The cover over four AA cells in the back of a toy's remote control.

- Datum: the remote's back is z 0, z inward; x across from the middle, y toward the far edge.
- Recess: x ±37.5, y −12.6 to the box's end at 52, 1.6 mm deep, with ledges along both sides outside x ±30.2 and across the far end from y 44.3, and a sill 0.6 mm wide along the front.
- Pockets behind the front edge: centred at x ±34.8, 4.6 wide, from y −14.3 back through the ledges to y −8.1, above z 1.55.
- Threaded insert M1.6 at (0, 48.8), from z 5.2 inward. The well in front of it is 6.2 mm wide and open at the box's end, so that the door can slide in.
- Cells: up to 14.5 mm across, axes at z 9.2, 23 g each; bay roof at z 16.8.
- A hand pushes on it with 20 N, and the remote may fall 1 m.
- The back stays flat on a table.
- Only a tool opens it, and no loose screw may result.
- Yearly need: 100,000.

The recess gives 1.6 mm of depth, and a flat ABS plate of that thickness fills it flush. Two tongues, 4 mm wide and 1.3 thick, reach 1.6 mm under the housing's front edge near the corners. One screw at the far end then closes it.

Borne all round an opening of 60 by 56 mm, the plate alone sags about 1 mm under a fingertip's 20 N. Its stress is then some 12 MPa, and ABS yields near 40, so it need not be thicker. The largest cells lie 0.35 mm behind it and 0.35 mm from the roof, so they back it up after 0.7 mm; the thinnest, 13.5 mm across, would do so only after 1.7 mm, and over them it holds by itself. Ribs across the cells would have no room; low ones would fit between the cells, but are not needed.

The screw's head, 1.3 mm high, sinks into a 3.5 mm counterbore, so the back stays flat. A boss behind it reaches the insert. It has a 1.3 mm hole through a 1 mm lip, then a wider pocket 2.6 mm long. The screw's waist slides in the lip, while its thread, once driven through, stays trapped in the pocket. The moulding draws from the inner face without slides.

The part in build123d (millimetres):

```python
"""Remote door."""

import math
from build123d import *

DRAFT = 0.7
DOOR_LIP, DOOR_POCKET = (1.3, 1), (1.9, 2.6)    # diameter, length
DOOR_GRIP = DOOR_LIP[1] + DOOR_POCKET[1]
CASE_WALL = 1.6
HOLD_REAR = 52
HATCH_HALF, HATCH_FRONT, HATCH_TONGUE, HATCH_SCREW, HATCH_BOSS = 37.5, -12.6, 34.8, 48.8, 5.6
HATCH_SEAT = CASE_WALL + DOOR_GRIP


def post(x, y, root, tip, d, draft=DRAFT):
    """A round boss or cored hole along z, d across at its tip and drafted toward its root."""
    high = abs(tip - root)
    return Solid.make_cone(d / 2 + high * math.tan(math.radians(draft)), d / 2, high, Plane((x, y, root), x_dir=(0.8, 0.6, 0), z_dir=(0, 0, tip - root)))


def rod(x, y, z0, z1, d):
    return Solid.make_cylinder(d / 2, abs(z1 - z0), Plane((x, y, min(z0, z1))))


def block(x0, x1, y0, y1, root, tip, draft=DRAFT):
    """A rib, pad or pocket along z, sized at its tip and drafted toward its root."""
    more = abs(tip - root) * math.tan(math.radians(draft))
    (x0, x1), (y0, y1) = sorted((x0, x1)), sorted((y0, y1))
    wedge = Solid.make_wedge(x1 - x0, abs(tip - root), y1 - y0, -more, -more, x1 - x0 + more, y1 - y0 + more)
    return Plane((x0, y1 if root > tip else y0, tip), x_dir=(1, 0, 0), z_dir=(0, -1 if root > tip else 1, 0)).location * wedge


def screw_trap(x, y, seat):
    """The lip and the pocket that keep a door's screw, whose head bears at the height seat. The thread is driven through the lip once"""
    return [rod(x, y, seat, seat + DOOR_GRIP, DOOR_LIP[0]), rod(x, y, seat + DOOR_LIP[1], seat + DOOR_GRIP, DOOR_POCKET[0])]


with BuildPart() as part:
    with BuildSketch() as plan:
        with Locations((0, HATCH_FRONT + 0.2)):
            Rectangle(2 * HATCH_HALF - 0.4, HOLD_REAR - HATCH_FRONT - 0.2, align=(Align.CENTER, Align.MIN))
        fillet(plan.vertices(), 1)
    extrude(amount=CASE_WALL)
    for x in (HATCH_TONGUE, -HATCH_TONGUE):
        add(block(x - 2, x + 2, HATCH_FRONT - 1.6, HATCH_FRONT + 2, CASE_WALL, CASE_WALL + 1.3, 0))
    add(post(0, HATCH_SCREW, 1, HATCH_SEAT, HATCH_BOSS - 0.2, 1))
    add([*screw_trap(0, HATCH_SCREW, CASE_WALL), rod(0, HATCH_SCREW, 0, CASE_WALL, 3.5)], mode=Mode.SUBTRACT)

result = part.part
```
